Main body of a lathe chuck; 2,400 a year. Datum: spindle axis and front face.
- Three jaws at 120° slide 3.7 mm inward. Neck 34.95 wide; foot 56 wide, 15.96 high, its front 20 behind the face, from radius 32 to 104 when open. A 20 wide web under each foot stands 7 below it at radius 67 and fades out at 80.
- Plunger, 133.96 diameter, 38 long, plus a 63 x 11 shield in front: travels 16, stopping 32 behind the face.
- Rear adapter: 170 register entering 5; three M6 on 150.
- Cover: 82.8 x 9, with a 55.8 sleeve; three M5 on 69.
- Six M12 bolts from the front on 133.4, 15° either side of the midlines between jaws; heads sunk.
- Each jaw is forced outward with 28.6 kN, 21 in front of the face; half that inward.
- Coolant and chips; swing 235. Needs an M10 lifting eye and balance weights.

The length adds up from the neighbours: 32 front wall, 38 plunger, 16 travel and 5 recess make 91 mm. At 210 mm diameter the guideways support the jaws almost to their outer ends.

The jaws try to tip out of the face, so the lips over their feet are 20 mm thick and the T-slots have R2 roots. The slots are 35 and 60 mm wide and run out through the rim, so a T-slot cutter can pass. A 22 mm notch, 9 mm deep, in each floor clears the web.

The bolt circle almost coincides with the 134 mm bore, so the 13 mm bolt holes break into it behind the front wall. They are drilled before the bore is turned. Counterbores 13 mm deep sink the heads.

42CrMo4 is forged, turned and milled. Induction hardens only the bore and guideways, which are then ground, and the threads stay soft. Reliefs at the ends of bore and recess let the wheel run out. Six M8 holes near the rim take balance weights.

CAD program (FreeCAD, mm):

```python
"""Body."""

from math import radians, tan

import FreeCAD as App
import Part
from FreeCAD import Vector

STROKE = 16
WEDGE_ANGLE = 13
SLOPE = tan(radians(WEDGE_ANGLE))
JAW_STROKE = STROKE * SLOPE
JAW_ANGLES = (0, 120, 240)
SECTOR_ANGLES = (60, 180, 300)
EDGE = 0.5
RUNOUT_W = 1.6
RUNOUT_DEPTH = 0.5
PITCH = {5: 0.8, 6: 1, 8: 1.25, 10: 1.5, 12: 1.75}
TAP_DRILL = {5: 4.2, 6: 5, 8: 6.8, 10: 8.5, 12: 10.2}
BODY_D, BODY_L, RIM_CHAMFER = 210, 91, 2.5
RECESS_D, RECESS_DEPTH = 170, 5  # recess of an 8 inch power chuck, 170 H6
RECESS_Z = RECESS_DEPTH - BODY_L
BORE_D, BORE_Z, SLEEVE_BORE = 134, -32, 56
FACE_RINGS, FACE_RING_DEPTH = (98, 164), 0.5
BOLT_CIRCLE, BOLT_HOLE, BOLT_CBORE, BOLT_CBORE_DEPTH = 133.4, 13, 20, 13  # ISO 702-1 A2-6, six M12
BOLT_ANGLES = [a + side for a in SECTOR_ANGLES for side in (-15, 15)]
STOP_CIRCLE, STOP_M, STOP_CSK = 182, 8, 10  # for work stops and balance weights
EYE_M, EYE_CSK, EYE_Z = 10, 12, -44
STOP_DEPTH, EYE_DEPTH = 12, 20
GUIDE_W, GUIDE_FOOT_W, GUIDE_LIP_Z, GUIDE_FLOOR_Z = 35, 60, -20, -36
GUIDE_R = 2  # roots of the lips and the floor, beside the jaw's ribs
LIP_CHAMFER = 2  # clears the round root of the jaw's rib
NOTCH_W, NOTCH_X, NOTCH_DEPTH = 22, 74, 9  # in the floor of each guideway, for the root of the jaw's web
TOOTH_PITCH = 1.5
JAW_OUT = 104
MARK_X, MARK_L, MARK_DEPTH = JAW_OUT - 7.5 * TOOTH_PITCH, 7, 0.5  # stroke marks
COVER_D = 83
COVER_CIRCLE = 69
COVER_M = 5
COVER_T = 9
COVER_TAP = 8
ADAPTER_CIRCLE = 150
ADAPTER_M = 6
ADAPTER_TAP = 13
ORIGIN = Vector(0, 0, 0)
X, Y, Z = Vector(1, 0, 0), Vector(0, 1, 0), Vector(0, 0, 1)
FROM_REAR = App.Placement(ORIGIN, App.Rotation(X, 180))


def on_circle(d, angles, z=0):
    turns = [App.Rotation(Z, a) for a in angles]
    return [App.Placement(turn.multVec(Vector(d / 2, 0, z)), turn) for turn in turns]


def radial(r, angle, z):
    """A place whose Z points away from the chuck's axis."""
    return on_circle(2 * r, [angle], z)[0] * App.Placement(ORIGIN, App.Rotation(Y, 90))


def polygon(points):
    return Part.Face(Part.makePolygon(points + points[:1]))


def turned(profile):
    """A solid of revolution about Z from (radius, z) points."""
    return polygon([Vector(r, 0, z) for r, z in profile]).revolve(ORIGIN, Z, 360)


def core_depth(m, depth):
    return depth + 2 * PITCH[m]


def stepped_hole(core_d, core_l, d, depth, countersink):
    """A cutter down from the origin, with a 90 degree countersink; it also clears the space above."""
    return turned([
        (0, depth),
        (countersink / 2, depth),
        (countersink / 2, 0),
        (d / 2, (d - countersink) / 2),
        (d / 2, -depth),
        (core_d / 2, -depth),
        (core_d / 2, -core_l),
        (0, -core_l),
    ])


def tapped_hole(m, depth, countersink=None):
    return stepped_hole(TAP_DRILL[m], core_depth(m, depth), m, depth, countersink or m + EDGE)


def placed(shape, places):
    return [shape.transformed(at.toMatrix()) for at in places]


# rings by which the top jaws are set alike
rings = []
for d in FACE_RINGS:
    rings += [(d / 2 - FACE_RING_DEPTH, 0), (d / 2, -FACE_RING_DEPTH), (d / 2 + FACE_RING_DEPTH, 0)]

body = turned(
    [(SLEEVE_BORE / 2, -COVER_T), (COVER_D / 2, -COVER_T), (COVER_D / 2, 0)]
    + rings
    + [
        (BODY_D / 2 - RIM_CHAMFER, 0),
        (BODY_D / 2, -RIM_CHAMFER),
        (BODY_D / 2, RIM_CHAMFER - BODY_L),
        (BODY_D / 2 - RIM_CHAMFER, -BODY_L),
        # recess
        (RECESS_D / 2 + EDGE, -BODY_L),
        (RECESS_D / 2, EDGE - BODY_L),
        (RECESS_D / 2, RECESS_Z - RUNOUT_W),
        (RECESS_D / 2 + RUNOUT_DEPTH, RECESS_Z - RUNOUT_W),
        (RECESS_D / 2 + RUNOUT_DEPTH, RECESS_Z),
        # bore
        (BORE_D / 2 + EDGE, RECESS_Z),
        (BORE_D / 2, RECESS_Z + EDGE),
        (BORE_D / 2, BORE_Z - RUNOUT_W),
        (BORE_D / 2 + RUNOUT_DEPTH, BORE_Z - RUNOUT_W),
        (BORE_D / 2 + RUNOUT_DEPTH, BORE_Z),
        (SLEEVE_BORE / 2, BORE_Z),
    ]
)

# T-shaped guideways
side = [
    (GUIDE_W / 2 + LIP_CHAMFER, GUIDE_LIP_Z),
    (GUIDE_W / 2, GUIDE_LIP_Z + LIP_CHAMFER),
    (GUIDE_W / 2, -EDGE),
    (GUIDE_W / 2 + EDGE, 0),
]
neck = polygon([Vector(0, y, z) for y, z in side + [(-y, z) for y, z in reversed(side)]])
neck = neck.extrude(Vector(BODY_D, 0, 0))
foot = Part.makeBox(
    BODY_D, GUIDE_FOOT_W, GUIDE_LIP_Z - GUIDE_FLOOR_Z, Vector(0, -GUIDE_FOOT_W / 2, GUIDE_FLOOR_Z)
)
foot = foot.makeFillet(GUIDE_R, [e for e in foot.Edges if e.Length > BODY_D - EDGE])
guide = neck.fuse(foot).removeSplitter()
for a in JAW_ANGLES:
    body = body.cut(guide.rotated(ORIGIN, Z, a))

near_right = Vector(0, -NOTCH_W / 2, GUIDE_FLOOR_Z)
far_right = Vector(NOTCH_X, -NOTCH_W / 2, GUIDE_FLOOR_Z)
tip = Vector(NOTCH_X + NOTCH_W / 2, 0, GUIDE_FLOOR_Z)
far_left = Vector(NOTCH_X, NOTCH_W / 2, GUIDE_FLOOR_Z)
near_left = Vector(0, NOTCH_W / 2, GUIDE_FLOOR_Z)
outline = Part.Wire([
    Part.makeLine(near_right, far_right),
    Part.Arc(far_right, tip, far_left).toShape(),
    Part.makeLine(far_left, near_left),
    Part.makeLine(near_left, near_right),
])
notch = Part.Face(outline).extrude(Vector(0, 0, -NOTCH_DEPTH))
for a in JAW_ANGLES:
    body = body.cut(notch.rotated(ORIGIN, Z, a))

# the line on jaw 1 stays between these two
for x in (MARK_X, MARK_X - JAW_STROKE):
    mark = polygon([
        Vector(x - MARK_DEPTH, -GUIDE_W / 2, 0),
        Vector(x, -GUIDE_W / 2, -MARK_DEPTH),
        Vector(x + MARK_DEPTH, -GUIDE_W / 2, 0),
        Vector(x, -GUIDE_W / 2, MARK_DEPTH),
    ])
    body = body.cut(mark.extrude(Vector(0, -MARK_L, 0)))

# for the mounting bolts, which are fitted at the lathe
bolt_hole = stepped_hole(BOLT_HOLE, BODY_L, BOLT_CBORE, BOLT_CBORE_DEPTH, BOLT_CBORE + 2 * EDGE)
holes = placed(bolt_hole, on_circle(BOLT_CIRCLE, BOLT_ANGLES))
holes += placed(tapped_hole(STOP_M, STOP_DEPTH, STOP_CSK), on_circle(STOP_CIRCLE, BOLT_ANGLES))
holes += placed(tapped_hole(COVER_M, COVER_TAP), on_circle(COVER_CIRCLE, SECTOR_ANGLES, -COVER_T))
holes += placed(
    tapped_hole(ADAPTER_M, ADAPTER_TAP),
    [at * FROM_REAR for at in on_circle(ADAPTER_CIRCLE, SECTOR_ANGLES, RECESS_Z)],
)
# for a DIN 580 eyebolt
holes += placed(tapped_hole(EYE_M, EYE_DEPTH, EYE_CSK), [radial(BODY_D / 2, SECTOR_ANGLES[0], EYE_Z)])
for hole in holes:
    body = body.cut(hole)

result = body.removeSplitter()
Part.show(result)
```
